Design the fastest compound gear of a sub-micro servo, 200,000 a year, free on a fixed 0.7 mm steel pin that stands in a flat boss (z = 0). A 10-tooth acetal pinion (module 0.15, 20°, shift +0.35) drives it at 3.3 : 1 on 3.225 mm centres, with teeth from z = 0.7 to 1.8. It drives a 44-tooth acetal wheel (module 0.15, 20°, shift −0.4, z = 0 to 0.7) at 4 : 1 on 4.125 mm centres on the opposite side. A stop above sits at z = 1.7, and a second wheel on the driven wheel's shaft, 6.5 mm across, reaches over this gear from z = 1.9. Stall torque here is 1.9 mN·m, and the gear runs greased at about 9,500 rpm.

The driven wheel lies at the bottom and the driving pinion's teeth start above it, so this gear hangs upside down: an 11-tooth pinion below, resting on the boss, and a 33-tooth wheel on top from z = 1.0 to 1.6. That clears the wheels below and above it by 0.3 mm each and the stop by 0.1 mm.

Both neighbours are acetal, and nylon runs better against acetal than acetal against itself. It is strong enough: 1.9 mN·m at 0.825 mm is 2.3 N, and 2.3 / (0.7 × 0.15 × 0.7) = 31 MPa at the pinion's root, against about 45 for moist PA6.

The bore is 0.73 mm. The pinion's root leaves only 0.33 mm round it, so the lead-in at that end is kept to 0.15 mm. The gear is injection moulded, with its gate in a 0.2 mm deep well on the wheel's flat face, where a torn stub cannot rub.

CAD program (FreeCAD, mm):

```python
"""First gear, drawn upside down: z = 0 is the wheel's flat face, which lies 1.6 mm above the boss, and the pinion points to +z."""

import FreeCAD as App
import Part
from FreeCAD import Vector
from math import acos, cos, degrees, pi, radians, sin, tan


class Stage:
    def __init__(self, module, pressure_angle, pinion_teeth, wheel_teeth, pinion_shift, wheel_shift):
        self.module = module
        self.pressure_angle = pressure_angle
        self.pinion_teeth = pinion_teeth
        self.wheel_teeth = wheel_teeth
        self.pinion_shift = pinion_shift
        self.wheel_shift = wheel_shift


UPPER_SEAM = 12.9
WELL_DEPTH = 0.9
RUN_PLAY = 0.03
FINE_LEAD_IN = 0.15  # the wall is too thin for more
TO_FIRST = Stage(0.15, 20, 10, 33, 0.35, -0.35)
TO_SECOND = Stage(0.15, 20, 11, 44, 0.4, -0.4)
BACKLASH, ROOT_CLEARANCE = 0.025, 0.04
ROOT_ROUND = 0.4  # in modules
FIRST_FACE = 0.6
SECOND_FACE = 0.7
THIRD_FACE = 0.8
WHEEL_GAP = 0.2
THRUST_H = 0.2
DECK_Z = UPPER_SEAM - WELL_DEPTH
SECOND_Z = DECK_Z + THRUST_H
THIRD_Z = SECOND_Z + SECOND_FACE + WHEEL_GAP
FOURTH_Z = THIRD_Z + THIRD_FACE + WHEEL_GAP
FIRST_Z = (SECOND_Z + SECOND_FACE + FOURTH_Z + FIRST_FACE) / 2  # its top in the servo: it hangs pinion down, its wheel midway between the driven wheel and the one above that
SMALL_PIN_D = 0.7
GATE_WELL_D, GATE_WELL_DEPTH = 0.9, 0.2  # the torn gate's stub stays under the wheel's face
FIRST_GATE_R = 1.6
GATE_ANGLE = 72


def polar(radius, angle):
    return Vector(radius * cos(radians(angle)), radius * sin(radians(angle)), 0)


def involute(stage, teeth, shift, turn):
    """The outline of a spur gear with rounded roots; a tooth points in the direction of turn."""
    module, pressure = stage.module, radians(stage.pressure_angle)
    pitch_r = module * teeth / 2
    base_r = pitch_r * cos(pressure)
    root_r, tip_r = pitch_r + module * (shift - 1) - ROOT_CLEARANCE, pitch_r + module * (shift + 1)
    foot_r = max(base_r, root_r + module * ROOT_ROUND)
    half_at_base = (pi / 2 + 2 * shift * tan(pressure) - BACKLASH / 2 / module) / teeth + tan(pressure) - pressure
    flank = [(r, degrees(half_at_base - tan(acos(base_r / r)) + acos(base_r / r))) for r in (foot_r, (foot_r + tip_r) / 2, tip_r)]
    foot, step = flank[0][1], 360 / teeth
    edges = []
    for middle in (turn + k * step for k in range(teeth)):
        rising = [polar(r, middle - half) for r, half in flank]
        tip = [polar(tip_r, middle + side * flank[-1][1]) for side in (-1, 0, 1)]
        falling = [polar(r, middle + half) for r, half in reversed(flank)]
        root = [polar(foot_r, middle + foot), polar(root_r, middle + step / 2), polar(foot_r, middle + step - foot)]
        edges += [Part.Arc(*points).toShape() for points in (rising, tip, falling, root)]
    return Part.Face(Part.Wire(edges))


def pinion_outline(stage):
    """A tooth points along +x."""
    return involute(stage, stage.pinion_teeth, stage.pinion_shift, 0)


def wheel_outline(stage, gap=180):
    """A gap points in the direction of the driving pinion."""
    return involute(stage, stage.wheel_teeth, stage.wheel_shift, gap + 180 / stage.wheel_teeth)


def gate_well(gate_r):
    """The dimple round a wheel's pin gate."""
    return Part.makeCone(GATE_WELL_D / 2, GATE_WELL_D / 2 - GATE_WELL_DEPTH / 2, GATE_WELL_DEPTH, polar(gate_r, GATE_ANGLE))


wheel = wheel_outline(TO_FIRST)
face = FIRST_FACE
pinion = pinion_outline(TO_SECOND)
height = FIRST_Z - SECOND_Z
shaft_d = SMALL_PIN_D
gate_r = FIRST_GATE_R

bore_r = (shaft_d + RUN_PLAY) / 2
sink_r = bore_r + FINE_LEAD_IN
gear = wheel.extrude(Vector(0, 0, face)).fuse(pinion.extrude(Vector(0, 0, height))).removeSplitter()
gear = gear.cut(Part.makeCylinder(bore_r, height))
gear = gear.cut(Part.makeCone(0, sink_r, sink_r, Vector(0, 0, height - sink_r)))  # 90 degrees
gear = gear.cut(gate_well(gate_r))

result = gear
Part.show(result)
```
